We need the driven gear for a variable capacitor's rotor, 300 a year. The rotor is live at 13.56 MHz and 316 V peak; the driving gear is earthed, so this part must insulate as well as turn.

The driver has 28 teeth, module 1, 20 degrees, and sits 40.2 mm away. The ratio must be 28:52. The rotor's shaft end is 6 mm in diameter and 11 mm long, with a 2 mm cross hole 3 mm from its tip. Measured from the tip, the driver's teeth cover 4.1 to 12.1 mm along the shaft. An earthed plate lies 2 mm beyond the tip, and a nut on the shaft starts at 11.9 mm.

If the rotor jams, 0.56 N m reaches this part. It swings half a turn in 2 s, in air that may reach 65 C.

Acetal insulates, runs dry on a metal gear and hobs cleanly. From the live shaft to the teeth there are more than 20 mm of plastic.

The ratio gives 52 teeth. A 5 mm face sits wholly within the driver's width. A jam puts 0.56/0.026 = 21.5 N on a tooth, which is about 10 MPa at its root. The tooth gaps are cut 0.1 mm wider than standard, and with the 0.2 mm of extra centre distance the wheel can grow when warm: 26 mm of acetal gains about 0.1 mm over 40 K.

A set screw would creep loose in plastic, so a 2 mm cross pin goes through hub and shaft. The hub is 16 mm across and 6 mm long. A 12 mm pin bears on 3 mm of it at each side, about 10 MPa in a jam. Total length is 11 mm, level with the shaft's shoulder.

CAD program (CadQuery, mm):

```python
"""Spur wheel."""

import math
import cadquery as cq

SHAFT = 6
CROSS_PIN = 2
SPUR_M = 1
WHEEL_TEETH = 52
BACKLASH = 0.1
SPUR_HUB = 16
SPUR_HUB_L = 6
WHEEL_L = 11


def polar(radius, angle, centre=(0, 0)):
    return centre[0] + radius * math.cos(math.radians(angle)), centre[1] + radius * math.sin(math.radians(angle))


def tooth_gap(module, teeth, backlash):
    """One 20 degree involute gap, its pitch point at the origin, open toward +x."""
    radius, pressure = module * teeth / 2, math.radians(20)
    flank = []
    for r in (radius - 1.25 * module, radius, radius + 1.1 * module):
        roll = math.acos(min(1, radius * math.cos(pressure) / r))
        half = (math.pi * module / 2 + backlash) / 2 / radius + math.tan(roll) - roll - math.tan(pressure) + pressure
        flank.append(polar(r, math.degrees(half), (-radius, 0)))
    other = [(x, -y) for x, y in flank]
    return (
        cq.Workplane("XY", origin=(0, 0, SPUR_HUB_L))
        .moveTo(*flank[0])
        .threePointArc(flank[1], flank[2])
        .lineTo(*other[2])
        .threePointArc(other[1], other[0])
        .close()
    )


teeth = WHEEL_TEETH
length = WHEEL_L
hole = CROSS_PIN
depth = SPUR_HUB

gap = tooth_gap(SPUR_M, teeth, BACKLASH).extrude(length - SPUR_HUB_L).val()
gaps = (
    cq.Workplane("XY")
    .polarArray(SPUR_M * teeth / 2, 180 / teeth, 360, teeth)
    .eachpoint(lambda loc: gap.moved(loc))
)
wheel = (
    cq.Workplane("XY", origin=(0, 0, SPUR_HUB_L))
    .circle(SPUR_M * (teeth / 2 + 1))
    .extrude(length - SPUR_HUB_L)
    .cut(gaps)
)
hub = cq.Workplane("XY").circle(SPUR_HUB / 2).extrude(SPUR_HUB_L)
bore = cq.Workplane("XY").circle(SHAFT / 2).extrude(length)
pin_hole = (
    cq.Workplane("YZ", origin=(SPUR_HUB / 2, 0, SPUR_HUB_L / 2))
    .circle(hole / 2)
    .extrude(-depth)
)

result = wheel.union(hub).cut(bore).cut(pin_hole)
```
